This hatch closes a drone's parachute bay, flush in the belly, and falls open when two latches let go.

Datum: x from centre, y forward, z from the chord plane; mm.
- Opening x ±164, y −757 to −506, corners R16, plus a 30 wide notch forward to −487 over a line guide. A 12 wide ledge runs inside the edge, except for 40 at the notch.
- Belly's outer face on the centre line: z −46 in front, −45 at y −630, −36.5 aft; 1 higher at the sides. Skin 1.15 thick.
- Hinges outside on the aft edge, x ±80, leaves 20 × 15.
- Latch arms turn about x ±80, y −524. Shut, they point aft, 24 long and 3 thick, upper face z −9.5. They swing 90°. Each latch hangs in a bonded bracket over its arm: underside z 1, from 61 to 117 off centre, aft to y −554.
- Two 4 mm harness lines leave through the front edge at x ±110.
- Parachute, 1.1 kg, lies 14.3 above the skin, aft of y −560.
- 3 g, with 380 Pa inside. Rain. 100 a year.

Parachute and pressure push with 32 + 31 = 63 N, and act a little over halfway from the hinges to the latches, so each latch holds about 17 N before the hatch's own weight. Strength is easy; the front edge must not gape.

The ribs therefore use nearly all the depth there is, 14 mm. A 4 mm spine runs from each hinge to its latch, so the load goes straight between the two supports. Thinner cross ribs of 1.6 mm bring the parachute's weight to the spines.

The face is 1.3 mm thick and curved with the belly, with a 0.6 mm gap round it. The ribs start 14 mm inside the opening, clear of the ledge. Each latch arm passes under a hooked catch, 16 mm wide, with 0.1 mm of play and a 2 mm lead-in. Carried right up to the latch's bracket, the lip would fill 10.4 of the 10.5 mm between arm and bracket, and powder printing scatters by about 0.3 mm, so a thick lip would jam the arm. The catch's top therefore stays 1 mm below the bracket, at z 0, and the bracket is bonded with the hatch shut and a 0.1 mm shim between arm and lip.

Curved face, ribs and undercut catches in one piece would need a costly mould for 100 a year. I print it in PA12 powder. Two slots, 6 mm wide and open in front, let the harness lines out.

The model, in build123d:

```python
"""Parachute hatch. A spine runs from each hinge to its catch, and cross ribs carry the bag to the spines: at 3 g with 380 Pa inside, the front edge opens 0.2 mm, and a latch bears 19 N."""

import math
from bisect import bisect
from functools import cache
from build123d import *

STATIONS = [
    (0, -32, -899, 87, 42, 20),
    (235, -68, -879, 85, 40, 19),
    (470, -118, -812, 78, 35, 16),
    (720, -187, -711, 54, 25, 12),
    (860, -228, -671, 42, 20, 9),
    (1000, -272, -653, 33, 16, 6),
    (1180, -328, -669, 27, 13.5, 3),
    (1360, -387, -706, 24, 12.5, 0),
    (1800, -540, -806, 18, 10.5, 0),
    (2250, -700, -909, 12, 8.5, 0),
]
UP, DOWN = 1, -1
TRAILING_LAND, TRAILING_SLOPE, TRAILING_RUN = 1, 0.45, 3
CHORD_STEPS = [k / 24 for k in range(-6, 23)] + [0.94, 0.955, 0.967, 0.976, 0.983, 0.989, 0.994, 0.998, 1.002, 1.006, 1.011, 1.017, 1.025, 1.035]
SKIN = 1.15
BOND = 0.15
FIT = 0.1
PLY = 4
THICK = 6
WALL_X, CHUTE_WALL_X = 106, 154
REAR_WEB_Y = -484
TAIL_Y = -747
WEB_AFT = REAR_WEB_Y - THICK / 2
RIM = 12
BAY_R = 16
COVER_GAP = 0.6
CHUTE_BAY = (PLY / 2 - CHUTE_WALL_X - RIM, CHUTE_WALL_X - PLY / 2 + RIM, TAIL_Y + PLY / 2 - RIM, -506)  # its rim ends flush with the walls
CRANK = 20
EAR_SEAT = 7
ARM_T = 3
ARM_FACE = 6.5
ARM_END = 4
LATCH_X = 80
LATCH_Y = -524
LATCH_Z = 1
CATCH_W = 16
CATCH_GAP = 1  # below the latch's bracket, which is bonded with a shim of FIT between arm and lip
HATCH_HINGE_XS = (-LATCH_X, LATCH_X)
HATCH_RIB, HATCH_SPINE, HATCH_CROSS, HATCH_CROSS_YS, HATCH_TAB = 14, 4, 1.6, (-616, -680), 30  # depth of the ribs, their thicknesses and places; the tab covers the line guide
HARNESS_X = WALL_X + PLY
HARNESS_D = 4
HARNESS_SLOT = 28


@cache
def faired(column):
    """A natural cubic spline through one column of the stations, alike on both sides."""
    rows = [(-r[0], r[column]) for r in STATIONS[:0:-1]] + [(r[0], r[column]) for r in STATIONS]
    xs, ys = zip(*rows)
    steps = [b - a for a, b in zip(xs, xs[1:])]
    bends = [0.0] * len(xs)
    for _ in range(60):
        for i in range(1, len(xs) - 1):
            turn = (ys[i + 1] - ys[i]) / steps[i] - (ys[i] - ys[i - 1]) / steps[i - 1]
            bends[i] = (6 * turn - steps[i - 1] * bends[i - 1] - steps[i] * bends[i + 1]) / (2 * (steps[i - 1] + steps[i]))

    def value(x):
        i = min(max(bisect(xs, x) - 1, 0), len(steps) - 1)
        b = (x - xs[i]) / steps[i]
        a = 1 - b
        return a * ys[i] + b * ys[i + 1] + ((a ** 3 - a) * bends[i] + (b ** 3 - b) * bends[i + 1]) * steps[i] ** 2 / 6
    return value


def leading(x):
    return faired(1)(x)


def trailing(x):
    return faired(2)(x)


def aerofoil(x, u, side, out=0.0):
    """y and z at the share u * u of the chord (NACA four-digit thickness), lying "out" outside the skin's inner face."""
    high, chord, a = faired(3 if side == UP else 4)(x), leading(x) - trailing(x), u
    if u < 0:
        return leading(x) + out, side * 2.969 * high * u
    z = high * (2.969 * a - 1.26 * a ** 2 - 3.516 * a ** 4 + 2.843 * a ** 6 - 1.036 * a ** 8) + TRAILING_LAND * a * a
    rise = high * (2.969 - 2.52 * a - 14.064 * a ** 3 + 17.058 * a ** 5 - 8.288 * a ** 7) + 2 * TRAILING_LAND * a
    swell = faired(5)(x) / (0.8 ** 4 * 0.2) * (side == DOWN)
    z, rise = z + swell * (a ** 8 - a ** 10), rise + swell * (8 * a ** 7 - 10 * a ** 9)
    past = math.exp(chord * (a * a - 1) / TRAILING_RUN)
    z, rise = z - TRAILING_SLOPE * TRAILING_RUN * math.log(1 + past), rise - TRAILING_SLOPE * 2 * a * chord * past / (1 + past)
    run = math.hypot(rise, 2 * a * chord)
    return leading(x) - chord * a * a + out * rise / run, side * (z + out * 2 * a * chord / run)


def skin_z(x, y, side, out=0.0):
    low, high = 0.0, 1.0
    for _ in range(30):
        u = (low + high) / 2
        low, high = (u, high) if aerofoil(x, u, side, out)[0] > y else (low, u)
    return aerofoil(x, u, side, out)[1]


def section(x, side, out):
    """One side of the aerofoil, run on past the parting: straight at the nose, rolled off at the tail."""
    points = [Vector(x, *aerofoil(x, u, side, out)) for u in CHORD_STEPS]
    corners = [points[-1], *(Vector(x, y, -side * (80 + out)) for y in (points[-1].Y - 10, points[0].Y - 20)), points[0]]
    return Wire([Edge.make_spline(points, parameters=CHORD_STEPS), *(Edge.make_line(a, b) for a, b in zip(corners, corners[1:]))])


@cache
def centre_loft(side, out):
    return Solid.make_loft([section(x, side, out) for x in range(-500, 501, 50)])


def block(x0, x1, y0, y1, z0, z1):
    x0, y0, z0, x1, y1, z1 = (*map(min, (x0, y0, z0), (x1, y1, z1)), *map(max, (x0, y0, z0), (x1, y1, z1)))
    return Solid.make_box(x1 - x0, y1 - y0, z1 - z0, Plane((x0, y0, z0)))


def outline(bay, grow=0.0):
    """The rounded outline of a bay on the chord plane."""
    x0, x1, y0, y1 = bay
    with BuildSketch() as sketch:
        with Locations(((x0 + x1) / 2, (y0 + y1) / 2)):
            RectangleRounded(x1 - x0 + 2 * grow, y1 - y0 + 2 * grow, max(BAY_R + grow, 1))
    return sketch.face()


def hatch_outline(grow=0.0):
    """The bay's opening, with the notch over the line guide."""
    with BuildSketch() as sketch:
        add(outline(CHUTE_BAY, grow))
        add(patch(-HATCH_TAB / 2 - grow, HATCH_TAB / 2 + grow, CHUTE_BAY[3] - RIM, WEB_AFT + grow, 3 + grow))
    return sketch.face()


def panel(face, inner, outer, loft=centre_loft, side=DOWN):
    """What lies over the face between two offsets of the skin."""
    return Solid.extrude(face, (0, 0, side * 100)).intersect(loft(side, outer)).solid().cut(loft(side, inner))


def door(bay, plan, inset, latches, depth, more_ribs, side, faces, loft):
    """A ribbed lid between two offsets of the skin, with hooks under whose lips the servos' arms swing. A latch is the foot of the spline on its servo's face."""
    (x0, x1, y0, y1), (_, y, z) = bay, latches[0]
    heel = y + side * (CRANK + ARM_END + 2)
    with BuildSketch() as ribs:
        add(outline(bay, -inset))
        add(outline(bay, -inset - 2.4), mode=Mode.SUBTRACT)
        for rib in more_ribs:
            add(rib)
        with Locations(((x0 + x1) / 2, heel + 3 * side)):
            Rectangle(x1 - x0 - 2 * inset - 2, 2.4)
        for x, _, _ in latches:
            add(patch(x - 1.5, x + 1.5, heel + side, y1 - inset - 1 if side == UP else y0 + inset + 1))
            with Locations((x, heel + 3 * side)):
                RectangleRounded(CATCH_W + 16, 8, 3)
    with BuildPart() as part:
        add(panel(plan, *faces, loft, side))
        add(panel(ribs.face(), -depth, 0.5, loft, side))
        for x, _, _ in latches:
            add(block(x - CATCH_W / 2, x + CATCH_W / 2, heel, heel + 6 * side, skin_z(x, heel + 3 * side, side, -2), z - side * (EAR_SEAT - CATCH_GAP)))
            add(block(x - CATCH_W / 2, x + CATCH_W / 2, heel, heel - 12 * side, z + side * (ARM_FACE - ARM_T - FIT), z - side * (EAR_SEAT - CATCH_GAP)))
        lips = part.edges().filter_by(Axis.Y).filter_by(lambda e: abs(e.length - 12) < 0.01)
        chamfer(lips, 2)  # lead-in for the arm
    return part.part


HATCH_LATCH = (LATCH_X, LATCH_Y, LATCH_Z - EAR_SEAT)


def patch(s0, s1, z0, z1, radius=0):
    with BuildSketch() as sketch:
        with Locations(((s0 + s1) / 2, (z0 + z1) / 2)):
            RectangleRounded(abs(s1 - s0), abs(z1 - z0), radius) if radius else Rectangle(abs(s1 - s0), abs(z1 - z0))
    return sketch.face()


(x0, x1, y0, y1), inset = CHUTE_BAY, RIM + 2
ribs = [patch(x - t / 2, x + t / 2, y0 + inset + 1, y1 - inset - 1) for x, t in ((-LATCH_X, HATCH_SPINE), (0, HATCH_CROSS), (LATCH_X, HATCH_SPINE))]
ribs += [patch(x0 + inset + 1, x1 - inset - 1, y - HATCH_CROSS / 2, y + HATCH_CROSS / 2) for y in HATCH_CROSS_YS]
with BuildPart() as part:
    add(door(CHUTE_BAY, hatch_outline(-COVER_GAP), inset, [(x, *HATCH_LATCH[1:]) for x in HATCH_HINGE_XS], HATCH_RIB, ribs, DOWN, (-BOND, SKIN), centre_loft))
    with BuildSketch():
        with Locations(*[(way * HARNESS_X, CHUTE_BAY[3]) for way in (1, -1)]):
            SlotOverall(2 * HARNESS_SLOT, HARNESS_D + 2, rotation=90)  # for the harness's front legs
    extrude(amount=-60, mode=Mode.SUBTRACT)

result = part.part
```
